A chain pulley must stay in the middle between two welded lugs. Its ball bearing is 25.4 mm wide and the lugs' inner faces are 35 mm apart, so there is a gap on each side of it. Fill each gap with a ring.

The ring goes over a 25 mm axle. On the bearing it may touch only the inner ring, which is 36 mm across; outside that are the seal and the turning outer ring. Welding can leave the lugs a few tenths of a millimetre closer than drawn, and the pulley still has to drop in between them with both rings in place. Side force is slight, as the chains run straight. Two pulleys to a truck: 600 rings a year.

The gap is (35 − 25.4) / 2 = 4.8 mm a side. The ring is 4.4 mm long, so pulley and rings keep 0.8 mm of play in all. That absorbs the lugs' welding error, and the chain's line doesn't notice it.

An outside diameter of 34 mm stays 1 mm inside the bearing's inner ring all round, clear of the seal. The bore of 25.1 mm slides over the axle by hand and still keeps the ring nearly central. Edges are chamfered by 0.5 mm, so the axle picks the ring up as it is pushed through.

It carries almost nothing and is never welded, so the steel is chosen for quick cutting: 11SMnPb30, turned and parted off from bar. A stock washer wouldn't hold this length.

The part in CadQuery (millimetres):

```python
"""Pulley spacer."""

import cadquery as cq

PULLEY_Y = 49
PULLEY_AXLE = 25
LUG_T = 15
SHEAVE_BEARING = (PULLEY_AXLE, 62, 25.4)  # 3305
LUG_Y = (PULLEY_Y - 25, PULLEY_Y + 25)


def make_sleeve(bore, d, length, edge=0.5):
    """A round piece, every square outside corner chamfered as a lead-in."""
    return (
        cq.Workplane("XY")
        .circle(d / 2)
        .circle(bore / 2)
        .extrude(length)
        .edges("%CIRCLE")
        .chamfer(edge)
    )


SPACER_L = (LUG_Y[1] - LUG_Y[0] - LUG_T - SHEAVE_BEARING[2]) / 2 - 0.4

result = make_sleeve(PULLEY_AXLE + 0.1, 34, SPACER_L)
```
